At the far end of a robot's ball screw, this part holds the floating bearing and stops a runaway slide. Take the screw's axis and the face towards the nut as datum. The bearing is a 608 (22 mm across, 7 wide) on the screw's end, from 12.5 to 19.5 mm behind that face; it must be free to slide as the screw warms. In front of it the screw is 15 mm thick. A urethane ring, 28 mm outside and 18 inside, is stuck to the face, and the nut may strike it with 4 kN along the axis. The part stands on a milled aluminium seat 29 mm below the axis, with 8 mm of metal under it. At the seat there is room for 44 mm across and 22 mm along the screw. Above the axis there is less: at one of the robot's two long screws, guide blocks pass 21 mm to either side of it, and at the other a sensor stands 20.3 mm to one side. A carriage passes 26 mm above the axis. Each robot has two, so 300 are made a year.

The 4 kN blow sets the shape. It acts 29 mm above the seat, so 116 N m try to tip the part over its rear edge. Two M5 screws run down through its full height only 4.5 mm behind the struck face, 15.5 mm from that edge. Each then sees 116/0.0155/2 = 3.7 kN, under the 6 kN or so to which an M5 of class 8.8 is tightened.

The body is a plain block, 40 wide, 46 high and 20 long, milled from 6061 bar and anodised. Outline and bearing seat come from one set-up. A lip 12 mm thick with an 18 mm bore backs the ring and lets the screw through. Behind it the seat is 22.02 mm wide and 8 mm deep, so the bearing has 0.5 mm free at each side.

Friction under the screws holds about 1.8 kN of the blow; two 4 mm dowels in the underside take the rest, and keep the bearing in line. The top is 17 mm above the axis; with 5 mm screw heads, 4 mm remain under the carriage. At the sides, 1 mm remains to the guide blocks and 0.3 mm to the sensor.

The model, in build123d:

```python
"""End support."""

import math
from build123d import *

UP = (0, 0, 1)
DOWN = (0, 0, -1)
RIGHT = (1, 0, 0)
FRONT = (0, -1, 0)
BACK = (0, 1, 0)
CUT = Mode.SUBTRACT


def pm(half, about=0):
    return (about - half, about + half)


def grid(*along):
    """Every point with one of the given x, y and z."""
    xs, ys, zs = (v if isinstance(v, (tuple, list)) else (v,) for v in along)
    return [(x, y, z) for x in xs for y in ys for z in zs]


def shift(points, way, by):
    return [tuple(p + w * by for p, w in zip(point, way)) for point in points]


CLEARANCE = {2.5: 2.9, 3: 3.4, 4: 4.5, 5: 5.5, 6: 6.6, 8: 9}
FREE = 0.02
LEAD_IN = 0.4
PIN_SOCKET = 6
POCKET_V = -29
HOUSING_W = 40
BUFFER_ID = 18
SUPPORT_L = 20
SUPPORT_TOP = 17
SUPPORT_LIP = 12
SUPPORT_SCREWS, SUPPORT_DOWELS = grid(pm(15.5), -4.5, SUPPORT_TOP), grid(pm(7), -6, POCKET_V)  # at the heel, which a blow on the buffer would lift


def facing(point, way):
    return Location(Plane(origin=point, z_dir=way))


def rod(points, way, d, length, mode=Mode.ADD):
    with Locations(*[facing(p, way) for p in points]):
        Cylinder(d / 2, length, align=(Align.CENTER, Align.CENTER, Align.MIN), mode=mode)


def drill(points, way, d, depth):
    """Holes into a face that looks along way."""
    rod(shift(points, way, -depth), way, d, depth, CUT)


def stepped(points, way, *steps):
    """Holes whose wall runs through steps (diameter, depth)."""
    with BuildPart() as hole:
        turned([(0, 0), *[(d / 2, -depth) for d, depth in steps], (0, -steps[-1][1])])
    with Locations(*[facing(p, way) for p in points]):
        add(hole.part, mode=CUT)


def seat(points, way, d, depth):
    """A reamed or bored hole with its lead-in."""
    stepped(points, way, (d + 2 * LEAD_IN, 0), (d, LEAD_IN), (d, depth))


def outline(corners):
    """A sketch through corners (a, b) or (a, b, radius)."""
    with BuildSketch() as sketch:
        Polygon(*[c[:2] for c in corners], align=None)
        for radius in sorted({c[2] for c in corners if len(c) > 2 and c[2]}):
            fillet([v for v in sketch.vertices() if any(c[2:] == (radius,) and math.dist(c[:2], (v.X, v.Y)) < 0.001 for c in corners)], radius)
    return sketch.sketch


def rounded(a, b, radius=0):
    return outline([(a[0], b[0], radius), (a[1], b[0], radius), (a[1], b[1], radius), (a[0], b[1], radius)])


def prism(sketch, axis, span, mode=Mode.ADD):
    """Extrudes a sketch in (y, z), (x, z) or (x, y) between two values of x, y or z."""
    plane, way = {"x": (Plane.YZ, RIGHT), "y": (Plane.XZ, BACK), "z": (Plane.XY, UP)}[axis]
    extrude(Pos(Vector(way) * min(span)) * (plane * sketch), amount=abs(span[1] - span[0]), dir=way, mode=mode)


def turned(profile, mode=Mode.ADD):
    """Revolves corners (radius, z) about z."""
    revolve(Plane.XZ * outline(profile), Axis.Z, mode=mode)


with BuildPart() as support:
    prism(rounded(pm(HOUSING_W / 2), (POCKET_V, SUPPORT_TOP), 1), "y", (-SUPPORT_L, 0))
    seat([(0, -SUPPORT_L, 0)], FRONT, 22 + FREE, SUPPORT_L - SUPPORT_LIP)  # bearing 608, free to slide as the screw warms
    drill([(0, 0, 0)], BACK, BUFFER_ID, SUPPORT_L)
    drill(SUPPORT_SCREWS, UP, CLEARANCE[5], SUPPORT_TOP - POCKET_V)
    seat(SUPPORT_DOWELS, DOWN, 4 + FREE, PIN_SOCKET)

result = support.part
```
